A motor's 24 mm shaft sits in a thin socket that must be squeezed onto it. Design what squeezes it. Heights start at this part's lower face; x and y cross the axis.

1. Socket: 28.97 mm outside, wall 2.5 mm, 21 mm long, with two slits along x. It has a 3.4 mm hole toward +y at a height of 10.
2. Hold 92 N m by friction.
3. A hex key arrives parallel to y from the -y side, at x = -20 and a height of 10.
4. The part turns at up to 6,000 rpm in a chamber 66 mm across at its lower end and 80 mm above.
5. When slack, it must stay on the socket in any attitude and keep its angle to the slits.
6. Motors are changed repeatedly, so nothing may be used up.

One screw across a single slit can be worked from one side, as the key's path demands. An M8 at 41 N m pulls 41 / (0.2 x 0.008) = 25.6 kN. With a friction of 0.1 that holds π x 0.1 x 25,600 x 0.024 = 193 N m, less what bends the metal, against 92.

The collar is turned from heat-treated 42CrMo4, which takes that thread load again and again: 60 mm outside, 29 mm bore, 20 mm high. That leaves 3 mm to the chamber's narrow end. Seat, thread and slit are cut in one clamping, with the slit toward -x in line with the socket's.

Toward +y, a counterbored M3 hole takes a screw 10 mm long. Its tip ends 12.7 mm from the axis, inside the socket's hole but short of the motor's shaft, so it keeps the slack collar on and in line.

Slit, counterbores and screws upset the balance at 6,000 rpm. A flat 25.7 mm from the axis, on the far side from the slit, corrects it.

CAD program (build123d, mm):

```python
"""Clamp collar."""

from build123d import *

EDGE = 0.5
LEAD_IN = 0.8
PITCH = {3: 0.5, 5: 0.8, 6: 1, 8: 1.25, 10: 1.5}
COUNTERBORE = {3: 6.5, 6: 11, 8: 14}
PLUG_X = -20
SLIT_W = 2
SOCKET_D = 29
COLLAR_D, COLLAR_T, COLLAR_SEAT, COLLAR_THREAD, COLLAR_CLEARANCE = 60, 20, 8.5, 14, 8.4
COLLAR_FLAT, COLLAR_FLAT_TURN = 25.7, 14  # the flat balances slit, counterbores and screws
KEEPER_SEAT, KEEPER_L = 22.7, 10  # an M3 screw whose tip stands free in a hole of the socket keeps the slack collar on, and the slits in line
FOOT = (Align.CENTER, Align.CENTER, Align.MIN)
HEAD = (Align.CENTER, Align.CENTER, Align.MAX)


def core_of(size):
    return round(size - PITCH[size] + 0.01, 1)


def chamfered(rows, side):
    """An outline as (radius, z) with its chamfers cut. side is 1 for an outside and -1 for a bore."""
    corners = [Vector(row[0] / 2, row[1]) for row in rows]
    corners = [corners[0] - Vector(side, 0), *corners, corners[-1] - Vector(side, 0)]
    points = []
    for row, before, corner, after in zip(rows, corners, corners[1:], corners[2:]):
        cut = [corner + (other - corner).normalized() * row[2] for other in (before, after)] if len(row) > 2 else [corner]
        points += [(p.X, p.Y) for p in cut]
    return points


def half_section(outside, bore=None):
    """The sketch that is revolved about z."""
    inside = chamfered(bore, -1) if bore else [(0, outside[0][1]), (0, outside[-1][1])]
    with BuildSketch(Plane.XZ) as section:
        Polygon(*chamfered(outside, 1), *inside[::-1], align=None)
    return section.sketch


def plain(d, length, edge=EDGE):
    return [(d, 0, edge), (d, length, edge)]


COLLAR_OUTSIDE, COLLAR_BORE = plain(COLLAR_D, COLLAR_T, LEAD_IN), plain(SOCKET_D, COLLAR_T, LEAD_IN)
COLLAR_SCREW_SEAT = Plane(origin=(PLUG_X, -COLLAR_SEAT, COLLAR_T / 2), x_dir=(1, 0, 0), z_dir=(0, -1, 0))
KEEPER_SCREW_SEAT = Plane(origin=(0, KEEPER_SEAT, COLLAR_T / 2), x_dir=(1, 0, 0), z_dir=(0, 1, 0))

with BuildPart() as collar:
    revolve(half_section(COLLAR_OUTSIDE, COLLAR_BORE), Axis.Z)
    Box(COLLAR_D, SLIT_W, COLLAR_T, align=(Align.MAX, Align.CENTER, Align.MIN), mode=Mode.SUBTRACT)
    split(bisect_by=Plane.YZ.rotated((0, 0, COLLAR_FLAT_TURN)).offset(COLLAR_FLAT), keep=Keep.BOTTOM)
    with Locations(COLLAR_SCREW_SEAT):
        Cylinder(COUNTERBORE[8] / 2, COLLAR_D, align=FOOT, mode=Mode.SUBTRACT)
        Box(COLLAR_D, COUNTERBORE[8], COLLAR_D, align=(Align.MAX, Align.CENTER, Align.MIN), mode=Mode.SUBTRACT)
        Cylinder(COLLAR_CLEARANCE / 2, COLLAR_SEAT, align=HEAD, mode=Mode.SUBTRACT)
        Cylinder(8 / 2, COLLAR_SEAT + COLLAR_THREAD, align=HEAD, mode=Mode.SUBTRACT)
        Cylinder(core_of(8) / 2, COLLAR_D, align=HEAD, mode=Mode.SUBTRACT)
    with Locations(KEEPER_SCREW_SEAT):
        Cylinder(COUNTERBORE[3] / 2, COLLAR_D, align=FOOT, mode=Mode.SUBTRACT)
        Cylinder(3 / 2, KEEPER_L, align=HEAD, mode=Mode.SUBTRACT)

result = collar.part
```
